- This is the face to which users bolt their tools on a 200 kg robot.
- Datum: the end face of the drum behind it, z = 0, pointing outward. Angles run anticlockwise as seen from the tool, with the dowel hole at 180°.
- Drum: aluminium, 240 mm outside, 196 mm bore, with twelve M8 threads, 19 deep, on a 218 mm circle, the first at 15°. Inside it, plugs for 230 V, video and air lie along radii at 30°, −30° and −90°, with their axes at z = −18.
- Tool side: face at z = 18, to ISO 9409-1-160-6-M10. That means six M10 threads on 160 mm, a 100 mm H7 centring bore 8 mm deep and a 10 mm H7 dowel hole on the same circle.
- Tools may cover the whole face, so nothing may stand proud of it.
- Load: up to 2,600 N m of bending and 1,500 N m of torque. Tools are changed often.
- The rim needs a gauge point for setting the last axis to zero. It stands at 115°, in line with a pin on the wrist.
- 400 a year.

Tools come and go, so the threads must last: the disc is 42CrMo4, turned from bar. Threads, dowel hole and screw holes are then made in one set-up, which keeps them true to each other.

The M10 threads carry the bending. The most loaded one sees 4 × 2,600 / (6 × 0.16) = 10.8 kN. To give it length, the disc is 21 mm thick there, 3 mm more than at its rim. The extra 3 mm is also the spigot that centres it in the drum's bore.

The M10 threads are blind. The 230 V plug lies behind the one at 30°, less than 10 mm from the disc, and if that thread ran right through, a tool screw that is too long could crush it. They are 15 mm deep in holes drilled 18 mm, which leaves 1.5 mm of steel under the drill's point. An 8 mm tool plate takes M10 × 20 screws, which reach 12 mm into the disc. The adapter plate of the robot's screen is 8 mm thick too, but has M10 × 25. Those would need 17 mm and bottom before their heads clamp the plate, so its designer is asked to change them to M10 × 20.

Twelve M8 screws hold it to the drum. Their heads sink 9 mm, below the tool face. On their wider circle each sees only 4 kN from the same moment.

The middle needs no strength, so it is open at 60 mm and relieved from behind. A reamed 8 mm hole in the rim takes the zero gauge.

The part in CadQuery (millimetres):

```python
"""Tool flange. The drum's end face, z = 0 in the brief, lies at z = 226 here."""

import math
import cadquery as cq


def polar(radius, degrees):
    return radius * math.cos(math.radians(degrees)), radius * math.sin(math.radians(degrees))


def circle_of(count, diameter, first=0):
    return [polar(diameter / 2, first + 360 * k / count) for k in range(count)]


DRILL_POINT, JIG_POINT = 0.18, 0.3  # length of a 140 and a 118 degree point, in diameters
WIDE_FIT = 0.08

FLANGE_OUT = 244  # height of the tool face
DATUM_6 = 115
OUTLET_RADIUS = 120
OUTLET_BORE = 98
OUTLET_END = 226
OUTLET_BOLTS = circle_of(12, 218, 15)
TOOL_BOLTS, TOOL_DOWEL, TOOL_PILOT = circle_of(6, 160, 30), polar(80, 180), 50
SPIGOT = OUTLET_BORE - WIDE_FIT


def spin(corners):
    """Revolves a half section about the z axis."""
    return cq.Workplane("XZ").polyline(corners).close().revolve(360, (0, 0), (0, 1))


def stepped_hole(d, depth, drill, drill_depth):
    """A blind hole down from z = 0, with the deeper pilot drill below it."""
    return spin([
        (0, 1),
        (d / 2, 1),
        (d / 2, -depth),
        (drill / 2, -depth),
        (drill / 2, -drill_depth),
        (0, -drill_depth - DRILL_POINT * drill),
    ])


flange = (
    cq.Workplane("XZ")
    .moveTo(30, OUTLET_END + 4.5)
    .lineTo(30.5, OUTLET_END + 4)
    .lineTo(66, OUTLET_END + 4)
    .threePointArc((66 + math.sqrt(2), OUTLET_END + 2 + math.sqrt(2)), (68, OUTLET_END + 2))
    .lineTo(68, OUTLET_END - 2.5)
    .lineTo(68.5, OUTLET_END - 3)
    .lineTo(SPIGOT - 0.5, OUTLET_END - 3)
    .lineTo(SPIGOT, OUTLET_END - 2.5)
    .lineTo(SPIGOT, OUTLET_END)
    .lineTo(OUTLET_RADIUS - 0.5, OUTLET_END)
    .lineTo(OUTLET_RADIUS, OUTLET_END + 0.5)
    .lineTo(OUTLET_RADIUS, FLANGE_OUT - 1.5)
    .lineTo(OUTLET_RADIUS - 1.5, FLANGE_OUT)
    .lineTo(TOOL_PILOT + 1, FLANGE_OUT)
    .lineTo(TOOL_PILOT, FLANGE_OUT - 1)
    .lineTo(TOOL_PILOT, FLANGE_OUT - 8)
    .lineTo(30.5, FLANGE_OUT - 8)
    .lineTo(30, FLANGE_OUT - 8.5)
    .close()
    .revolve(360, (0, 0), (0, 1))
)

flange = (
    flange.faces(">Z")
    .workplane(origin=(0, 0, FLANGE_OUT))
    .pushPoints(OUTLET_BOLTS)
    .cboreHole(9, 15, 9)
)

# blind threads: a 230 V plug lies behind one of them
thread = stepped_hole(10, 15, 8.5, 18)
for x, y in TOOL_BOLTS:
    flange = flange.cut(thread.translate((x, y, FLANGE_OUT)))

dowel = stepped_hole(10, 12, 9.8, 13)
flange = flange.cut(dowel.translate((*TOOL_DOWEL, FLANGE_OUT)))

# A gauge hole for mastering. Each axis has a datum on both its links; a pin or bridge gauge brings them in line at its zero.
datum = (
    spin([(0, 1), (4, 1), (4, -10), (0, -10 - JIG_POINT * 7.8)])
    .rotate((0, 0, 0), (0, 1, 0), 90)
    .translate((OUTLET_RADIUS, 0, (OUTLET_END + FLANGE_OUT) / 2))
    .rotate((0, 0, 0), (0, 0, 1), DATUM_6)
)

result = flange.cut(datum)
```
